Between the two turning grips of a camera lens, a fixed cover is needed that closes the barrel's keyway and gives the hand something to hold. The barrel is 37.94 mm across from z 20.4 to a 39 mm shoulder at z 32.8, measured forward from the camera flange. It has three conical dimples, 1.6 mm wide, at z 25.7 and at 90°, 210° and 330°. The grips end at z 20.3 and start again at z 33, with 43.1 mm collars; a hand may put 2 N m on the cover, yet the barrel holds a fine focus thread and must not be squeezed out of round. We build 8,000 a year, for dry housings at -20 to +60 °C.

A plain ring turned from 6061 and black anodised does this. Its 38 mm bore slips over the barrel from behind until it meets the shoulder. It runs from z 20.5 to 32.8, which leaves 0.2 mm to each grip, and at 43 mm across it lies almost flush with their collars.

Friction alone would need hard clamping, which the focus thread can't stand. Three M2 set screws stand in the barrel's dimples instead and hold by shape: 2 N m at 19 mm radius is 105 N, or 35 N a screw. They need only be seated lightly.

The wall is 2.5 mm, enough for nearly six turns of M2 thread and for a 2.5 mm screw to sit below the surface. Small countersinks lead the screws in.

CAD program (OpenSCAD, mm):

```openscad
// Sleeve.

$fn = 96;

EDGE = 0.2; // edge break
M2 = 2;
SLEEVE_BORE = 38;
SCREW_ANGLES = [90, 210, 330]; // set screws, one over each dimple in the barrel
SLEEVE_D = 43;
SLEEVE = [20.5, 32.8]; // bottom and top
SLEEVE_SCREW_Z = 25.7;
SET_SINK = 2.3;
eps = 0.01;

// Places children at radius r with their own z pointing outward.
module radial(angle, r, z) {
    rotate([0, 0, angle])
        translate([r, 0, z])
            rotate([0, 90, 0])
                children();
}

// Hole down from z = 0 with a 90 degree countersink.
module csk_hole(d, csk_d, depth) {
    translate([0, 0, -depth])
        cylinder(d = d, h = depth + eps);
    translate([0, 0, -csk_d / 2])
        cylinder(r1 = 0, r2 = csk_d / 2 + eps, h = csk_d / 2 + eps);
}

// Ring with all four edges broken.
module ring() {
    ri = SLEEVE_BORE / 2;
    ro = SLEEVE_D / 2;
    rotate_extrude($fn = 180)
        polygon([
            [ri + EDGE, SLEEVE[0]],
            [ro - EDGE, SLEEVE[0]],
            [ro, SLEEVE[0] + EDGE],
            [ro, SLEEVE[1] - EDGE],
            [ro - EDGE, SLEEVE[1]],
            [ri + EDGE, SLEEVE[1]],
            [ri, SLEEVE[1] - EDGE],
            [ri, SLEEVE[0] + EDGE]
        ]);
}

module sleeve() {
    difference() {
        ring();
        for (angle = SCREW_ANGLES)
            radial(angle, SLEEVE_D / 2, SLEEVE_SCREW_Z)
                csk_hole(M2, SET_SINK, depth = 3);
    }
}

sleeve();
```
